In a pail of grease, 265 to 285 mm inside, a floating plate follows the falling level and ends on the floor. This is its underside, and the floor is the datum. A rubber ring, 3 mm thick with a 170 mm hole, lies on its outer part, has to be centred there and wipes the pail. A matching 1 mm disc covers ring and middle. A hub clamps both discs: its spigot passes 40.3 mm holes and reaches 11.5 mm below the upper disc's top face, with a slotted nut 58 mm across and 9 mm thick beneath. Two M4 studs, 50 mm either side of the centre, reach 5.8 mm below the upper disc's top face there and have nuts 3.2 mm thick below; by them a hand pulls the plate out. No nut may touch the floor, yet little grease should remain. 2,000 a year, with little money for tools.

The fasteners beneath set the shape. The disc is dished in two steps, so each nut gets only the height that it needs and little grease stays behind.

- The middle's top face is 5 mm up. That leaves 4 mm below it, and the M4 nuts clear the floor by 0.8 mm, their studs by 0.2 mm.
- The central boss is 11 mm up, with 10 mm beneath. It clears the slotted nut by 1 mm and the spigot by 0.5 mm.

The outer step, near 164 mm in diameter, fits the rubber ring's hole and centres it for bonding.

At 244 mm across, the steel keeps 10.5 mm away from the smallest pail, and the rubber bridges the rest. DC01, 1 mm thick, spins easily from a round blank without draw tools, and the steps stiffen it. The two 4.3 mm stud holes are drilled afterwards, and the disc is zinc plated.

CAD program (build123d, mm):

```python
"""Lower disc."""

from build123d import *

STRIP_R = 2
LID_R = 7
BOSS_D = 64
BOSS_HOLE = 40.3
SHEET_T = 1
DISC_D = 244
DISC_STEP_D = 164
DISC_MIDDLE, DISC_BOSS = 5, 11  # heights at which the two discs meet
EYE_X = 50
EYE_STUD_HOLE = 4.3
HALF = SHEET_T / 2
LOWER_LINE = [(BOSS_HOLE / 2, DISC_BOSS - HALF), (BOSS_D / 2 - 2, DISC_BOSS - HALF), (BOSS_D / 2 - 2, DISC_MIDDLE - HALF),
              (DISC_STEP_D / 2 - 2, DISC_MIDDLE - HALF), (DISC_STEP_D / 2 + 2, HALF), (DISC_D / 2, HALF)]


def spun_line(points, thickness):
    """The middle line with its corners rounded; none lies far enough out here to take the larger radius, LID_R."""
    with BuildLine() as line:
        Polyline(*points)
        for r, z in points[1:-1]:
            fillet(line.vertices().sort_by_distance((r, z))[0], LID_R - thickness / 2 if r > DISC_D / 2 else STRIP_R + thickness / 2)
    return line.wire()


def spun(points, thickness):
    with BuildSketch(Plane.XZ) as section:
        trace(spun_line(points, thickness), thickness)
    revolve(section.sketch, Axis.Z)


line = LOWER_LINE

with BuildPart() as disc:
    spun(line, SHEET_T)
    with GridLocations(2 * EYE_X, 0, 2, 1):
        Hole(EYE_STUD_HOLE / 2)

result = disc.part
```
